A load roller under a pallet truck turns on two ball bearings. Something must keep their inner rings apart when the roller is pushed sideways.

- The roller is 80 mm wide. A 6204 bearing, 14 mm wide, sits flush in each end.
- The inner rings have a 20 mm bore and are 28.6 mm across outside. The part may touch nothing that turns.
- A fixed axle of 19.98 mm passes through.
- The roller's own bore between the bearings is 41 mm.
- Side force when the truck turns on the spot: 2 kN.
- 1,200 a year, for a damp-mopped floor.

The length is given by the roller: 80 − 2 × 14 = 52 mm. Faced to that, the sleeve passes side force from one inner ring to the other, and the balls are not squeezed.

The diameters are mine. A 20.5 mm bore slides over the axle with half a millimetre to spare. Outside I stop at 26 mm, inside the ring's 28.6 mm, so the sleeve stays clear of the cage and 7.5 mm away from the turning roller. That leaves a wall of 2.75 mm and a section of 201 mm². Under 2 kN the stress is 10 MPa, so strength asks nothing of the steel.

I choose free-cutting steel tube, turned and faced, because only the length and square ends matter. Blackening gives light protection behind the bearings.

CAD program (FreeCAD, mm):

```python
"""Wheel spacer."""

import FreeCAD as App
import Part
from FreeCAD import Vector

PIN_D = 20
LOAD_WHEEL_W = 80
SPACER_D = 26
SPACER_PLAY = 0.5
WHEEL_BEARING = (20, 28.6, 47, 14)

d = SPACER_D
bore = PIN_D + SPACER_PLAY
length = LOAD_WHEEL_W - 2 * WHEEL_BEARING[3]

ring = Part.makeCylinder(d / 2, length).cut(Part.makeCylinder(bore / 2, length))

result = ring
Part.show(result)
```
